The levelling arms of a bottle packer swing on pins. This part forms the pivot end of an arm; six go into each machine, 240 a year.

Datum: the pin's axis, at the middle of the pin's plain length.
- The pin is 20 mm in diameter and 55 mm long between its head and the lever it is screwed into. The part needs slight side play between them.
- Two sintered bronze bushes run on the pin, each 25 mm outside diameter and 25 mm long.
- The arm is a 40 × 40 × 2 mm stainless tube, centred on the part and square to the pin. Its length is cut to suit.
- Load: about 4 kN along the arm in an emergency stop. The arm swings through up to about 120° each stroke.
- Damp hall, above open cartons, so no flaking paint.

The arm is stainless, so the eye is too: it welds without mixed metals and needs no paint.

It is turned from 65 mm bar, 54 mm wide, which leaves 0.5 mm play on each side of the 55 mm pin. The two bushes fill the bore except for 4 mm in the middle. At 4 kN their pressure is 4,000 / (20 × 50) = 4 MPa.

One side is milled flat, 25 mm from the axis, as a seat for the tube. On a 65 mm bar that flat is 41.5 mm wide, just enough for the 40 mm tube. On a 60 mm bar it would be 33 mm, and the tube would overhang.

The flat leaves 12.5 mm of metal to the bore. Welding still pulls the bore out of round, so it is bored undersize and reamed to 25 mm once the arm is welded. Edges are chamfered 1 mm.

The part in CadQuery (millimetres):

```python
"""Arm eye. The pin's axis is z, and z = 0 is one end face: the brief's datum lies at z = 27. The tube is welded on the flat at x = 25."""

import cadquery as cq

EYE_D = 65
EYE_W = 54
EYE_FLAT = 25
BUSH = (25, 25)


def sleeve(bore, outside, length, edge=0.5):
    part = cq.Workplane("XY").circle(outside / 2).circle(bore / 2).extrude(length)
    if edge:
        part = part.edges("%CIRCLE").chamfer(edge)
    return part


bore = BUSH[0]

flat = (
    cq.Workplane("XY")
    .box(EYE_D - EYE_FLAT, 2 * EYE_D, EYE_W, centered=(False, True, False))
    .translate((EYE_FLAT, 0, 0))
)

result = sleeve(bore, EYE_D, EYE_W, 1).cut(flat)
```
